The body is the magnet of a 24 V holding brake: it houses coil and springs, and pulls an armature back against them. Datum: axis and rear seat, angles counterclockwise as seen from the rear.

- Housing: a flat seat in a 50.06 mm bore, 2.5 mm deep; M2.5 screws at radius 22.5 mm, at 60, 180 and 300°, and a 2 mm spring pin at 270°.
- A bearing begins 0.5 mm behind the seat and must not be touched.
- Front: M2.5 screws at radius 22.5 mm, at 30, 150 and 270°.
- Coil: 28.2 to 39.8 mm in diameter, 9.5 mm long; its connector, 6 mm wide, leaves at 90°.
- Six springs, 4.3 mm across, at radius 10.25 mm. They need 10.1 mm of length with the armature 0.1 mm off the face, and push 24 N each.
- A 12 mm shaft passes through.
- 20,000 a year.

Pole rings, groove and pockets all open towards one face, so the body is pressed from soft iron powder and sintered. Turning the groove and milling six pockets would cost far more. Coil groove, connector slot and spring pockets share one depth of 10 mm, which one punch level can form. With the 0.1 mm gap it gives the springs their 10.1 mm.

The body is 50 mm in diameter and 13 mm long. The 3 mm floor carries the flux outward: an armature pull of 150 N takes about 0.30 mWb, and 2π x 14 x 3 = 264 mm² hold it at 1.14 T. The springs sit in 4.5 mm pockets in the inner pole, and the screws in the 5 mm wide outer one.

A recess 1 mm deep and 24 mm across keeps the back 1.5 mm off the bearing. The rear edge is tapered to enter the housing. The pole face is ground, since it sets the gap.

The part in OpenSCAD (millimetres):

```openscad
// Brake body. z = 0 is the pole face and z points to the rear, so the rear seat lies at z = 13.

$fn = 192;
eps = 0.01;

THREAD = 2.5;
TAP_DRILL = 2.05;
DRILL_POINT = 140;
BRAKE_SCREWS = [60, 180, 300];
BRAKE_PIN = 270;
BRAKE_D = 50;
BRAKE_L = 13;
BRAKE_BORE = 13;
BRAKE_R = 22.5;
BRAKE_RECESS_D = 24;
BRAKE_RECESS = 1;  // keeps the back 1.5 off the rear bearing
GROOVE_ID = 28;
GROOVE_OD = 40;
GROOVE_DEPTH = 10;
LEAD_SLOT = 6.1;
SPRINGS = 6;
SPRING_R = 10.25;
SPRING_POCKET = 4.5;
SPACERS = [30, 150, 270];
BRAKE_TAP = 6;
BRAKE_DRILL = 8;

function polar(r, angle) = [r * cos(angle), r * sin(angle)];

function slope(angle, length) = length * tan(angle);

// The room of a blind hole from z = 0 down, with its drill point and, if tapped, its thread.
module drilled(d, depth, thread = 0, thread_depth = 0) {
    mouth = thread > 0
        ? [[thread / 2, eps], [thread / 2, -thread_depth], [d / 2, -thread_depth]]
        : [[d / 2, eps]];
    rotate_extrude()
        polygon(concat(
            [[0, eps]],
            mouth,
            [[d / 2, -depth], [0, -depth - slope(90 - DRILL_POINT / 2, d / 2)]]
        ));
}

// Coil groove, lead slot and spring pockets, all of one depth.
module brake_pockets() {
    difference() {
        union() {
            circle(d = GROOVE_OD);
            translate([-LEAD_SLOT / 2, 0])
                square([LEAD_SLOT, BRAKE_D]);
        }
        circle(d = GROOVE_ID);
    }
    for (i = [0 : SPRINGS - 1])
        translate(polar(SPRING_R, i * 360 / SPRINGS))
            circle(d = SPRING_POCKET);
}

// The lead-in at its back clears the root of the housing's pilot.
module brake_blank() {
    r = BRAKE_D / 2;
    rotate_extrude()
        polygon([
            [BRAKE_BORE / 2, 0],
            [r, 0],
            [r, BRAKE_L - 0.4],
            [r - 0.2, BRAKE_L - 0.4],
            [r - 0.7, BRAKE_L],
            [BRAKE_RECESS_D / 2 + 0.5, BRAKE_L],
            [BRAKE_RECESS_D / 2, BRAKE_L - BRAKE_RECESS],
            [BRAKE_BORE / 2, BRAKE_L - BRAKE_RECESS]
        ]);
}

module tapped() {
    drilled(TAP_DRILL, BRAKE_DRILL, THREAD, BRAKE_TAP);
}

difference() {
    brake_blank();

    translate([0, 0, -eps])
        linear_extrude(GROOVE_DEPTH + eps)
            brake_pockets();

    for (a = SPACERS)
        translate(polar(BRAKE_R, a))
            mirror([0, 0, 1])
                tapped();

    // runs into the spacer's hole
    translate([each polar(BRAKE_R, BRAKE_PIN), BRAKE_L])
        drilled(TAP_DRILL, BRAKE_DRILL);

    for (a = BRAKE_SCREWS)
        translate([each polar(BRAKE_R, a), BRAKE_L])
            tapped();
}
```
